- Clear cover that keeps dust and fingers off a small drone's camera lens.
- Seat in the bezel: 7.46 mm across and about 1 mm deep, with a ledge whose inner edge is 5.2 mm across.
- Datum is that ledge. The camera looks out through its opening.
- The camera's focus is fixed, and the window must not shift it.
- The front is to be domed, standing no more than 0.5 mm above the bezel's rim, which is 1.1 mm above the ledge.
- Flown indoors and in the garden; 100,000 a year.

A dome that is flat behind would act as a lens and pull a fixed-focus camera out of focus. So the back is hollowed as well.

The front rises 0.45 mm over a 7.3 mm disc, a radius of 15.03 mm. The hollow is 0.3 mm deep over 5.9 mm, a radius of 14.65 mm. For no optical power, the radii must differ by the centre thickness times (n − 1)/n: 1.15 × 0.49/1.49 = 0.38 mm. They differ by 0.37 mm.

Acrylic is clear, and an injection mould with a polished cavity gives both curves without later grinding. The rim is 1.0 mm thick. Round the hollow a flat band 0.7 mm wide rests on the ledge and takes the glue outside the clear area. The dome's top stands 0.35 mm above the bezel.

CAD program (build123d, mm):

```python
"""Lens window. A dome, hollowed so that it has no power and leaves the camera in focus."""

from build123d import *

GLASS_D = 7.3
GLASS_T = 1.0

clear_r, rise, hollow = 2.95, 0.45, 0.3
with BuildPart() as part:
    with BuildSketch(Plane.XZ):
        with BuildLine():
            Line((0, GLASS_T + rise), (0, hollow))
            TangentArc((0, hollow), (clear_r, 0), tangent=(1, 0))
            Polyline((clear_r, 0), (GLASS_D / 2, 0), (GLASS_D / 2, GLASS_T))
            TangentArc((0, GLASS_T + rise), (GLASS_D / 2, GLASS_T), tangent=(1, 0))
        make_face()
    revolve(axis=Axis.Z)

result = part.part
```
